A 1 kW servo motor turns a robot's arm on its base through a toothed belt; this is the pulley on the motor. Datum: the motor's mounting face, z along the shaft (mm).
- Shaft: 16 across, to z 69.5, with a flat 0.6 deep.
- Motor plate: fills z 0 to 6.
- Belt: 5 mm pitch, GT profile, 12 wide, running between z 20 and 34.
- Driven pulley: 54 teeth, with a flange on the side away from the motor plate. Ratio wanted: 1.5.
- Spacers stand round the shaft; stay within 38 of the axis.
- Torque: 4.4 N m peak, reversing; up to 6000 rpm.
- It has to come off for service.
- Make 400 a year.

A ratio of 1.5 to 54 teeth asks for 36 teeth, a pitch diameter of 57.3 mm. The belt pull is 4.4/0.0286 = 154 N, light work for 6061-T6. Aluminium also keeps the inertia on the motor low. The blank is turned from bar, the tooth gaps are milled, and anodising protects the teeth from wear.

The toothed face is 14 mm, 1 mm more than the belt on each side. One 62 mm flange on the motor's side is enough, because the driven pulley's flange holds the belt on the other. The free end lets the belt slip on sideways.

A hub 32 mm across and 10 mm long reaches down toward the motor and ends 2.5 mm above its plate. It holds two M5 set screws at 90°. One bears on the shaft's flat and keeps the pulley from slipping round. The other presses the pulley against the shaft.

CAD program (FreeCAD, mm):

```python
"""J1 motor pulley. z = 0 is the hub's lower end, 8.5 above the motor's mounting face; z points away from the motor."""

import FreeCAD as App
import Part
from FreeCAD import Vector
from math import atan2, cos, hypot, pi, sin, sqrt

PITCH = 0.8  # of the set screws' M5 thread
GROOVE = (3, 2.15, 0.5)  # 5GT tooth gaps: width, depth, and the radius at the tooth tips
LINE = 0.57  # from the tooth tips to the belt's cords
X, Y, Z = Vector(1, 0, 0), Vector(0, 1, 0), Vector(0, 0, 1)

# z runs from the hub, over the flange and the teeth. screw is that of its two set screws
pitch, teeth, face = 5, 36, 14
bore, hub_d, hub, screw = 16, 32, 10, 5
edge = 0.3
rim = 1.5  # the flange's thickness
tip_d = round(teeth * pitch / pi - 2 * LINE, 2)
rim_d = round(tip_d) + pitch + 1
low = hub + rim
length = low + face


def turned(points):
    """A solid of revolution about z, from its corners (r, z)."""
    corners = [Vector(r, 0, z) for r, z in points]
    section = Part.Face(Part.makePolygon(corners + corners[:1]))
    return section.revolve(Vector(0, 0, 0), Z, 360)


def arc(start, middle, finish):
    return Part.Arc(start, middle, finish).toShape()


def line(start, finish):
    return Part.LineSegment(start, finish).toShape()


def toothed_outline():
    """The outline of all teeth, at the flange's upper face."""
    wide, deep, tip = GROOVE
    tip_r = tip_d / 2
    r = tip_r - deep + wide / 2  # the round bottoms are centred here
    y = wide / 2 + tip
    x = sqrt((tip_r - tip)**2 - y**2)
    land = Vector(x, y, 0) * (1 + tip / hypot(x, y))
    middle = (atan2(y, x) - pi / 2) / 2
    on_tip = Vector(x + tip * cos(middle), y + tip * sin(middle), 0)
    step = 2 * pi / teeth
    land_angle = step - atan2(y, x)
    next_land = Vector(tip_r * cos(land_angle), tip_r * sin(land_angle), 0)

    # one gap, and the land that follows it
    gap = [
        arc(Vector(land.x, -land.y, 0), Vector(on_tip.x, -on_tip.y, 0), Vector(x, -wide / 2, 0)),
        line(Vector(x, -wide / 2, 0), Vector(r, -wide / 2, 0)),
        arc(Vector(r, -wide / 2, 0), Vector(r - wide / 2, 0, 0), Vector(r, wide / 2, 0)),
        line(Vector(r, wide / 2, 0), Vector(x, wide / 2, 0)),
        arc(Vector(x, wide / 2, 0), on_tip, land),
        arc(land, Vector(tip_r * cos(step / 2), tip_r * sin(step / 2), 0), next_land),
    ]
    edges = [e.rotated(Vector(0, 0, 0), Z, 360 * k / teeth) for k in range(teeth) for e in gap]
    return Part.Wire(edges).translated(Z * low)


# Hub and flange
piece = turned([
    (0, 0), (hub_d / 2 - edge, 0), (hub_d / 2, edge), (hub_d / 2, hub),
    (rim_d / 2 - edge, hub), (rim_d / 2, hub + edge),
    (rim_d / 2, low - edge), (rim_d / 2 - edge, low), (0, low),
])

# Teeth, their upper ends chamfered by a 45 degree cone
toothed = Part.Face(toothed_outline()).extrude(Z * face)
nose_r = tip_d / 2 - edge
toothed = toothed.common(Part.makeCone(nose_r + face, nose_r, face, Z * low))
piece = piece.fuse(toothed).removeSplitter()

# Bore
bore_r = (bore + 0.03) / 2
piece = piece.cut(turned([
    (0, 0), (bore_r + edge, 0), (bore_r, edge),
    (bore_r, length - edge), (bore_r + edge, length), (0, length),
]))

# Set screws
wall = (hub_d - bore) / 2
depth, above = wall + 2 * PITCH, 0.1
for way in (X, Y):
    start = way * (hub_d / 2 + above) + Z * (hub / 2)
    piece = piece.cut(Part.makeCylinder(screw / 2, depth + above, start, way * -1))

result = piece
Part.show(result)
```
